Users of a vacuum lifting cup must be able to read its load rating and warnings on the tool itself. The place for them is the flat top of the round rubber pad, between radii of 64 and 83.5 mm from the pad's axis. The handle's two feet leave a free sector of 69° on each side, centred at right angles to the handle. The surface is nitrile rubber that flexes a little in use, gets wet and dusty, and is wiped by gloves. Two go on each cup, 40,000 a year.

A straight label would waste most of a curved band, so the outline is a piece of a ring that follows the pad. It runs from a radius of 66.5 to 82.5 mm, which gives 16 mm of height for print. That leaves 2.5 mm to the inner edge of the flat and 1 mm to the outer edge, so the film doesn't climb either curve.

It spans 48° of the free 69°. This leaves more than 10° at each end, enough to place it by hand without touching a foot.

Gloves catch sharp corners first, so all four are rounded to 2 mm. The material is self-adhesive PET film 0.2 mm thick, which stands water and bends with the rubber. A steel-rule die cuts the outline, curve and corners in one stroke.

CAD program (FreeCAD, mm):

```python
"""Label."""

from math import cos, radians, sin

import FreeCAD as App
import Part
from FreeCAD import Vector

LABEL_R0, LABEL_R1, LABEL_SPAN, LABEL_T = 66.5, 82.5, 48, 0.2


def polar(r, angle):
    return Vector(r * cos(radians(angle)), r * sin(radians(angle)), 0)


a = polar(LABEL_R0, -LABEL_SPAN / 2)
b = polar(LABEL_R1, -LABEL_SPAN / 2)
c = polar(LABEL_R1, LABEL_SPAN / 2)
d = polar(LABEL_R0, LABEL_SPAN / 2)

outline = Part.Wire([
    Part.LineSegment(a, b).toShape(),
    Part.Arc(b, Vector(LABEL_R1, 0, 0), c).toShape(),
    Part.LineSegment(c, d).toShape(),
    Part.Arc(d, Vector(LABEL_R0, 0, 0), a).toShape(),
])
label = Part.Face(outline).extrude(Vector(0, 0, LABEL_T))
corners = [e for e in label.Edges if e.BoundBox.ZLength > LABEL_T / 2]
label = label.makeFillet(2, corners)

result = label
Part.show(result)
```
